- Holds a matched pair of bearings in the housing of a pump shaft turning at 12,000 rpm.
- Datum: the housing's end face.
- The bearings' outer rings, 22 mm across, lie 6 mm inside that face in a 22 mm bore.
- Pump thrust pushes the rings outward, against this part, with 600 N.
- A nut 13 across flats turns with the shaft, from 3 inside the face to 1 outside it.
- Threads in the face: four M3 on a 31 mm circle.
- Room: a surrounding bore of 39, and a coupling 25 across that starts 7 outside the face.
- The rings must have no end play.
- Dry side of the seals, in a marine hull. 300 a year.

The part must press on the outer rings and touch nothing that turns. It is round, so I turn it from 6061 bar, part it off and drill its four holes in a jig; anodising guards against damp salt air.

A spigot of 21.9 mm reaches into the bore. It is 6.2 mm long against a recess of 6, so the 3 mm flange stands 0.2 mm off the housing and the screws clamp the rings. If the flange landed first, the bearings could move.

The 18 mm bore clears the nut, which is 15 mm over its corners, by 1.5 mm all round. The remaining ring bears on about 100 mm², so 600 N adds 6 MPa. Each M3 screw takes 150 N of the thrust.

The flange is 38 mm across, which slips into the 39 mm bore, and its thickness leaves room for low screw heads ahead of the coupling.

CAD program (build123d, mm):

```python
"""Bearing cap. z runs along the shaft, into the housing, whose end face is at z = -141."""

import math
from build123d import *

CLEAR = {3: 3.4, 4: 4.5, 5: 5.5, 8: 9}  # clearance holes
LEAD = 0.5  # lead-in chamfers
SLIP = 0.05
BOSS_X = -132
FLANGE_T = 5
PILOT_L = 4
CHAMBER_D = 18
BEARING_D = 22
BEARING_X = -135
CAP_D = 38
CAP_T = 3
CAP_GAP = 0.2
CAP_PCD = 31


def sin(degrees):
    return math.sin(math.radians(degrees))


def cos(degrees):
    return math.cos(math.radians(degrees))


def half_section(points):
    """A closed (r, z) outline, to be revolved about z."""
    return Face(Wire.make_polygon([(r, 0, z) for r, z in points]))


CAP_HOLES = [(CAP_PCD / 2 * cos(a), CAP_PCD / 2 * sin(a)) for a in range(45, 360, 90)]
HOUSING_FROM = BOSS_X - FLANGE_T - PILOT_L
CAP_FROM, CAP_SPIGOT_D = HOUSING_FROM - CAP_GAP - CAP_T, BEARING_D - 2 * SLIP

bore, spigot, rim = CHAMBER_D / 2, CAP_SPIGOT_D / 2, CAP_D / 2
with BuildPart() as cap:
    revolve(half_section([(bore, CAP_FROM), (rim - LEAD, CAP_FROM), (rim, CAP_FROM + LEAD), (rim, CAP_FROM + CAP_T), (spigot, CAP_FROM + CAP_T),
                          (spigot, BEARING_X - 0.3), (spigot - 0.3, BEARING_X), (bore, BEARING_X)]), Axis.Z)
    with Locations(*[(*hole, CAP_FROM + CAP_T) for hole in CAP_HOLES]):
        Hole(CLEAR[3] / 2)

result = cap.part
```
